Eighty-four of these links make one track of a model tank. With the link's own pin as origin, the next pin lies 11.5 mm on; the track is 40 mm wide. Pins are 1.5 mm across, with a knurl 1.67 mm across on the last 2.5 mm under the head, and each must be held in one link and turn in the other. Sprocket teeth run 16.9 to 19.6 mm either side of the centre plane and need a gap 4 mm long between successive links; links fold by 33° there. Twin road wheels roll from 2.5 to 15 mm on each side of the centre and must be kept on line through the 5 mm gap between them. A jammed track pulls with 70 N. The links run on bare ground, and weight counts. 504,000 a year.

Half a million a year calls for a part that leaves the die nearly finished, so I choose zinc die-casting. Two pads turn on the link's own pin, and three lugs, 3.5, 4 and 3.5 mm wide, reach out to the next, with 0.2 mm of play beside each. The outer lugs leave 4.2 mm between links for the sprocket's teeth.

A horn 2.6 mm wide and 4.5 mm high runs between the wheels with 1.2 mm on each side.

The pull is no problem: 70 N over 11 mm of lug with 0.8 mm of metal on each side of the hole is 4 MPa, and half of it on one outer lug, 1.95 mm out from the pad, bends the root between them, 2.9 mm long, 3.2 mm high and rounded in front, to 22 MPa, where zinc yields at some 200 MPa. Weight is, so one slide cores both pads from the rear to walls of about 0.7 mm. The running face stays closed and smooth.

The lugs join their own pads over their full height of 3.2 mm, from 5.8 to 8.7 mm behind the link's own pin. A neck 2.2 mm square would carry the pull too, but it would leave slits 0.2 mm wide between lugs and pads, 0.5 mm deep above and below the outer lugs' necks and 0.8 mm deep beside the middle lug, and steel blades that thin would soon break out of the die.

Pin holes of 1.6 mm across 40 mm are too slender to core. They are drilled from both sides, and the link is then painted black. The pin's knurl bites into one outer lug, and the next link's pads turn on its plain shank.

The part in CadQuery (millimetres):

```python
"""Track link. It runs along x from its own pin to the next one; z points to the wheels."""

import math
import cadquery as cq

LEFT, RIGHT = -1, 1
SIDES = {"left": LEFT, "right": RIGHT}
PITCH = 11.5
TRACK_W = 40
KNUCKLE_R, PAD_H, PAD, LINK_GAP = 1.6, 2.6, (9, 12.8), 1.2
LUG_W, LUG_TAIL, MID_LUG_W, LINK_PLAY = 3.5, 7.4, 4, 0.2
PAD_Y = (TRACK_W / 2 - LUG_W + MID_LUG_W / 2) / 2
LINK_CORE_X, LINK_CORE = 1.7, ((0.9, 12.6), (-1.9, 11.6))  # the hollow under the running face: its end, and height and width of its roof and floor
HORN = (4.6, 2.6, 4.5)
PIN_HOLE = 1.6


def boss(d, height, at, side, draft=2):
    """A round boss that is d across at its top and widens toward the link; it stands on a lug's outer face."""
    base = d / 2 + height * math.tan(math.radians(draft))
    return cq.Workplane(obj=cq.Solid.makeCone(base, d / 2, height, cq.Vector(*at), cq.Vector(0, side, 0)))


def both(y, z):
    return (-y, z), (y, z)


def link_core(y):
    """The hollow in one half of a link, open to the rear."""
    (roof, top), (floor, bottom), end = *LINK_CORE, PITCH - KNUCKLE_R - LINK_GAP
    corners = [(y + top / 2, roof), (y - top / 2, roof), (y - bottom / 2, floor), (y + bottom / 2, floor)]
    profile = cq.Sketch().polygon([*corners, corners[0]]).vertices().fillet(0.5)
    return cq.Workplane("YZ", origin=(end, 0, 0)).placeSketch(profile).extrude(LINK_CORE_X - end, taper=1.5)


cast = False

r, end = KNUCKLE_R, PITCH - KNUCKLE_R - LINK_GAP
inner, outer = MID_LUG_W / 2 + LINK_PLAY, TRACK_W / 2 - LUG_W - LINK_PLAY

# the knuckles, and the tails of the outer lugs
# the tails join the lugs to their own pads at full height, as far as the pads reach: a slit there would need a thin blade in the die
link = cq.Workplane("XY")
for side in SIDES.values():
    for x, y0, y1 in ((0, inner, outer), (LUG_TAIL, outer, TRACK_W / 2)):
        link = link.union(
            cq.Workplane("XZ", origin=(0, side * (y0 + y1) / 2, 0))
            .moveTo(x, r)
            .threePointArc((x - r, 0), (x, -r))
            .lineTo(end, -r)
            .lineTo(end, r)
            .close()
            .extrude((y1 - y0) / 2, both=True)
        )

# the web between the knuckles
front = 5.2 - 5.4 / 2
link = link.union(cq.Workplane("XY", origin=((front + end) / 2, 0, 0)).box(end - front, 2 * inner, 2 * r))

# the lugs, from the rear of the pads to the next pin
for y, wide in ((0, MID_LUG_W), *both((TRACK_W - LUG_W) / 2, LUG_W)):
    link = link.union(
        cq.Workplane("XZ", origin=(0, y, 0))
        .moveTo(end, r)
        .lineTo(PITCH, r)
        .threePointArc((PITCH + r, 0), (PITCH, -r))
        .lineTo(end, -r)
        .close()
        .extrude(wide / 2, both=True)
    )

draft = 2 * HORN[2] * math.tan(math.radians(9))
link = link.union(
    cq.Workplane("XY", origin=(5.2, 0, r))
    .rect(*HORN[:2])
    .workplane(offset=HORN[2])
    .rect(HORN[0] - draft, HORN[1] - draft)
    .loft(ruled=True),
    clean=False,
)

pad = cq.Sketch().rect(PAD[0] + 0.6, PAD[1] + 0.6).vertices().fillet(1)
for y in (-PAD_Y, PAD_Y):
    link = link.union(
        cq.Workplane("XY", origin=(end - 0.1 - (PAD[0] + 0.6) / 2, y, -0.9))
        .placeSketch(pad)
        .extrude(0.9 - PAD_H, taper=10),
        clean=False,
    )

for side in SIDES.values():
    link = link.cut(link_core(side * PAD_Y), clean=False)
    # the end of the second pin, which the full-size link has
    link = link.union(boss(1.7, 0.4, (LUG_TAIL, side * TRACK_W / 2, 0), side, 10), clean=False)

if not cast:
    link = link.cut(
        cq.Workplane("XZ", origin=(0, TRACK_W / 2, 0))
        .pushPoints([(0, 0), (PITCH, 0)])
        .circle(PIN_HOLE / 2)
        .extrude(TRACK_W),
        clean=False,
    )

result = link
```
